This dust bin slides out of a cleaning robot's tail and is emptied by hand. 50,000 a year.

Datum: centreline, air duct's face, robot's top; x to the robot's own left, y rearward, z down, in mm.

1. Hold 0.3 L and 0.15 kg, visibly; survive a fall from the hand.
2. Bay: 170 wide, 155.8 below z 57; rails at z 63.6; rounded tail at y 117, where a fascia is glued on.
3. Inlet: x ±40, z 42 to 56.5. Outlet: x 13.6 to 54.4, z 20.6 to 28.4. Their 4 mm foam rings stand on faces at y 2.3 and 0, and want 2.8.
4. Filter frame's 3 mm wide seal: z 35, above the dust.
5. Lid: z 8; 2 mm hinge pins at x −82.5, z 12, y 17 and 79, each with a 2.16 mm knurl on the half that is pressed into the bin; catch at x 82, y 48.
6. Latch lever: 2 mm pin at y 53, z 59.5; spring at y 105.5, z 51.5.
7. Inlet flap: 2.3 mm pins at y 8.8, z 39; a keeper glued on at z 37.65 shuts their notches.

Seeing the dust and surviving a fall both point to clear polycarbonate, moulded in one piece and open at the top.

The tub is stepped. Its upper part has 1.5 mm walls; the dust chamber below is set in by 2 mm and has 2.4 mm walls. Inside, this leaves a ledge almost 3 mm wide at z = 35 for the filter's seal. Outside, the same step puts each port about 2.8 mm from its duct, so both foam rings are squeezed alike. The chamber holds about 0.37 L.

Both ports face forward, so one slide forms them.

A pocket sunk into the underside takes the latch. Its pin snaps into two clips, each slit 5 mm deep under the pin so that the jaws can spring, and a peg locates the latch's spring. Side lugs hold the lid's pins in 2.02 mm bores, and another gives its catch an edge. The flap's pins hang in open notches.

CAD program (CadQuery, mm):

```python
"""Bin. x and z are the brief's, but y runs forward from the robot's middle: the air duct's face lies at y = -47."""

import math
import cadquery as cq

HALF_L = 164
CORNER_R, CORNER_X, CORNER_Y = 125, 37.5, 36  # the plan is four corner arcs and four flat arcs
BELLY = 72  # height of the body
WALL, SIDE_WALL, DRAFT = 2, 2.4, 0.7
BEVEL_W, BEVEL_H = 36, 11
PIN_D = 2
THROAT_X = 40
THROAT_Z = (42, 56.5)
SLIT_W = 1
DUCT_X = (12, 56)
DUCT_Z = (19, 30)
DUCT_WALL = 1.6
TUB_HALF, TUB_INSET, TUB_FRONT, TUB_Z, TUB_WALL = 80, 4.5, -49.6, (9, 63.5), 2.4
TUB_STEP = 2
TUB_R = 7
TRAY_SEAT = 35
FLAP_Y, FLAP_Z, FLAP_PIN, BIN_HOOK_Y = -55.8, 39, 2.3, -95
LID_HINGE = (-82.5, 12)
LID_HINGES_Y = (-64, -126)
KNUCKLE_R = 2.25
KNUCKLE_L = 6
KNURL_HOLE = 2.02
LID_LUG = (1.8, 10)
BUTTON_W = 24.6
LATCH_PIVOT = (-100, 59.5)
LATCH_W = 16
LATCH_SEAT = 51.5
LATCH_SLIT = 5  # the clips of its pin are slit this deep
LATCH_SPRING_Y = -152.5


def polar(r, degrees, at=(0, 0)):
    return at[0] + r * math.cos(math.radians(degrees)), at[1] + r * math.sin(math.radians(degrees))


KEEPER_Z = FLAP_Z - FLAP_PIN / 2 - 0.2
OUTLET = (DUCT_X[0] + DUCT_WALL, DUCT_X[1] - DUCT_WALL, DUCT_Z[0] + DUCT_WALL, DUCT_Z[1] - DUCT_WALL)
INLET = (-THROAT_X, THROAT_X, *THROAT_Z)
SLOPE = math.tan(math.radians(DRAFT))


def prism(arcs, z0, z1, draft=DRAFT):
    """The outline stands at z0 and narrows toward z1 by the draft; a negative draft widens it.

    The outline is a ring of arcs (centre, radius, first and last angle), joined by tangent lines."""
    height = z1 - z0
    shrink = height * math.tan(math.radians(draft))
    faces, bottom, top = [], [], []
    for (at, r, first, last), (next_at, next_r, next_first, _) in zip(arcs, arcs[1:] + arcs[:1]):
        cone = cq.Solid.makeCone(r, r - shrink, height, angleDegrees=last - first)
        cone = cone.moved(cq.Location((at[0], at[1], z0), (0, 0, 1), first))
        faces += [f for f in cone.Faces() if f.geomType() == "CONE"]
        lines = []
        for ring, z, inset in ((bottom, z0, 0), (top, z1, shrink)):
            a, b, c = (cq.Vector(*polar(r - inset, t, at), z) for t in (first, (first + last) / 2, last))
            d = cq.Vector(*polar(next_r - inset, next_first, next_at), z)
            ring.append(cq.Edge.makeThreePointArc(a, b, c))
            if (d - c).Length > 0.001:
                ring.append(cq.Edge.makeLine(c, d))
                lines.append((c, d))
        if lines:
            (a, b), (d, c) = lines
            faces.append(cq.Face.makeFromWires(cq.Wire.makePolygon([a, b, c, d], close=True)))
    faces += [cq.Face.makeFromWires(cq.Wire.assembleEdges(ring)) for ring in (bottom, top)]
    return cq.Workplane(obj=cq.Solid.makeSolid(cq.Shell.makeShell(faces)))


def block(x0, x1, y0, y1, z0, z1, draft=DRAFT):
    """The rectangle stands at z0 and narrows toward z1 by the draft; a negative draft widens it."""
    width, length, height = abs(x1 - x0), abs(y1 - y0), abs(z1 - z0)
    if draft < 0:
        grow = 2 * height * math.tan(math.radians(-draft))
        width, length, z0, z1 = width + grow, length + grow, z1, z0
    base = cq.Plane(((x0 + x1) / 2, (y0 + y1) / 2, z0), (1, 0, 0), (0, 0, 1 if z1 > z0 else -1))
    return cq.Workplane(base).rect(width, length).extrude(height, taper=abs(draft))


def along_x(points, x0, x1):
    """A polygon in y and z, drawn along x."""
    return cq.Workplane("YZ", origin=(x0, 0, 0)).polyline(points).close().extrude(x1 - x0)


def both(part):
    """A feature and its mirror image on the other side."""
    return part.union(part.mirror("YZ"))


def rear_arcs(inset=0.0, turn=0.0):
    """Centre, radius, first and last angle of the plan's rear arcs; the corner arcs begin at the turn from the side."""
    end = HALF_L - CORNER_R - CORNER_Y
    end_r = CORNER_R + (end**2 + CORNER_X**2) / (2 * end)
    b = math.degrees(math.asin(CORNER_X / (end_r - CORNER_R)))
    return [((-CORNER_X, -CORNER_Y), CORNER_R - inset, 180 + turn, 270 - b),
            ((0, end_r - HALF_L), end_r - inset, 270 - b, 270 + b),
            ((CORNER_X, -CORNER_Y), CORNER_R - inset, 270 + b, 360 - turn)]


def bevel(drop=0.0):
    """The space outside the belly's bevel, a wall under its outer face."""
    x0, z0 = SIDE_WALL + 0.15, BELLY - BEVEL_H - 0.7 * WALL - drop
    x1, z1 = BEVEL_W + 0.15 * WALL, BELLY - WALL - drop
    space = cq.Workplane()
    for (x, y), r, first, last in rear_arcs():
        space = space.add(
            cq.Workplane("XZ")
            .polyline([(r - x0, z0), (r - x0, z1), (r - x1, z1)])
            .close()
            .revolve(last - first, (0, 0, 0), (0, 1, 0))
            .rotate((0, 0, 0), (0, 0, 1), first)
            .translate((x, y, 0))
        )
    return space.combine()


def axle_clip(y, z, x0, x1, top):
    """A slot into which a 2 mm axle snaps."""
    r, throat = PIN_D / 2 + 0.03, PIN_D / 2 - 0.17
    way_in = [(y - throat, z), (y + throat, z), (y + throat, z + 1), (y + r + 0.3, top + 0.1), (y - r - 0.3, top + 0.1), (y - throat, z + 1)]
    return cq.Workplane("YZ", origin=(x0, y, z)).circle(r).extrude(x1 - x0).union(along_x(way_in, x0, x1))


def clip_slit(y, z, x0, x1, depth):
    """A slit under the axle, which lets the jaws of its clip spring apart."""
    half, mouth = SLIT_W / 2, SLIT_W / 2 + SLOPE * depth
    slit = along_x([(y - mouth, z), (y - half, z - depth), (y + half, z - depth), (y + mouth, z)], x0, x1)
    return slit.edges("|X").edges("<Z").fillet(half - 0.05)


def tub_outline(inset=0.0):
    x, y, r = TUB_HALF - TUB_R, TUB_FRONT - TUB_R, TUB_R - inset
    reach = CORNER_R - TUB_INSET - TUB_R
    turn = math.degrees(math.acos((x - CORNER_X) / reach))
    rear_y = polar(reach, -turn, (CORNER_X, -CORNER_Y))[1]
    return [((x, y), r, 0, 90), ((-x, y), r, 90, 180), ((-x, rear_y), r, 180, 180 + turn),
            *rear_arcs(TUB_INSET + inset, turn), ((x, rear_y), r, 360 - turn, 360)]


def latch_pocket(grow=0.0):
    x, y0, y1, r = BUTTON_W / 2 + 1.3, -HALF_L - 4, LATCH_PIVOT[0] + 5, 1 + grow
    return [((x, y1), r, 0, 90), ((-x, y1), r, 90, 180), ((-x, y0), r, 180, 270), ((x, y0), r, 270, 360)]


def bin_port(x0, x1, z0, z1, step):
    return (
        cq.Workplane("XZ", origin=((x0 + x1) / 2, TUB_FRONT + 3, (z0 + z1) / 2))
        .rect(x1 - x0, z1 - z0)
        .extrude(6.2 + step)
        .edges("|Y")
        .fillet(2)
    )


def lug_bore(y, s):
    """A cored hole with a lead-in at its mouth."""
    r, lead = KNURL_HOLE / 2, 0.3
    return (
        cq.Workplane("XY", origin=(LID_HINGE[0], y, LID_HINGE[1]))
        .polyline([(0, 0), (r + lead, 0), (r, -s * lead), (r, -s * KNUCKLE_L), (0, -s * KNUCKLE_L)])
        .close()
        .revolve(360, (0, 0, 0), (0, 1, 0))
    )


def tub_body(wall=0.0):
    low, high = TUB_Z
    return prism(tub_outline(TUB_STEP + wall), low, high - 0.8 * wall).cut(bevel(0.85 * wall))


def make_bin():  # behind the fascia
    low, high = TUB_Z
    seat, (pivot_y, pivot_z), clip = LATCH_SEAT, LATCH_PIVOT, LATCH_W / 2 + 1.4
    hinges = list(zip(LID_HINGES_Y, (1, -1)))

    tub = tub_body().union(prism(tub_outline(), low, TRAY_SEAT + 1.8))
    for y, s in hinges:
        tub = tub.union(block(1 - TUB_HALF, LID_HINGE[0] - KNUCKLE_R, y, y - s * (KNUCKLE_L + 1.2), low, LID_HINGE[1] + KNUCKLE_R))
    tub = tub.union(block(TUB_HALF - 1, TUB_HALF + LID_LUG[0], BIN_HOOK_Y - 8, BIN_HOOK_Y + 8, low, low + LID_LUG[1]))

    tub = (
        tub.cut(tub_body(TUB_WALL).cut(prism(latch_pocket(1.8), seat - 1.8, BELLY, -DRAFT)))
        .cut(prism(tub_outline(TUB_WALL - 0.9), low, TRAY_SEAT))
        .cut(prism(latch_pocket(), seat, BELLY, -DRAFT))
        .cut(bin_port(*INLET, TUB_STEP))
        .cut(bin_port(*OUTLET, 0))
    )
    for y, s in hinges:
        tub = tub.cut(lug_bore(y, s))

    spring_peg = cq.Workplane("XY", origin=(0, LATCH_SPRING_Y, seat - 1)).circle(2.3).extrude(3.5).faces(">Z").chamfer(0.3)
    tub = tub.union(spring_peg)
    tub = tub.union(both(block(THROAT_X + 2.7, THROAT_X + 5, TUB_FRONT - TUB_STEP - 1.5, FLAP_Y - 2.8, KEEPER_Z, high - 1, -DRAFT)))

    # clips and end stops of the latch's pin
    tub = tub.union(both(block(clip - 1, clip + 1, pivot_y - 4, pivot_y + 4, pivot_z + 2.5, seat - 1, -DRAFT)))
    tub = tub.union(both(block(13.3, 15.5, pivot_y - 1, pivot_y + 1, pivot_z + 2.5, seat - 1, -DRAFT)))
    tub = tub.cut(both(axle_clip(pivot_y, pivot_z, clip - 1.5, clip + 1.5, pivot_z + 2.5)))
    tub = tub.cut(both(clip_slit(pivot_y, pivot_z, clip - 1.5, clip + 1.5, LATCH_SLIT)))

    r = FLAP_PIN / 2 + 0.15  # notches for the flap's pins
    notch = along_x(
        [(FLAP_Y - r - 0.05, KEEPER_Z), (FLAP_Y + r + 0.05, KEEPER_Z), (FLAP_Y + r, FLAP_Z + r), (FLAP_Y - r, FLAP_Z + r)],
        THROAT_X + 1, THROAT_X + 6,
    )
    return tub.cut(both(notch.edges("|X").edges(">Z").fillet(r - 0.05)))


result = make_bin()
```
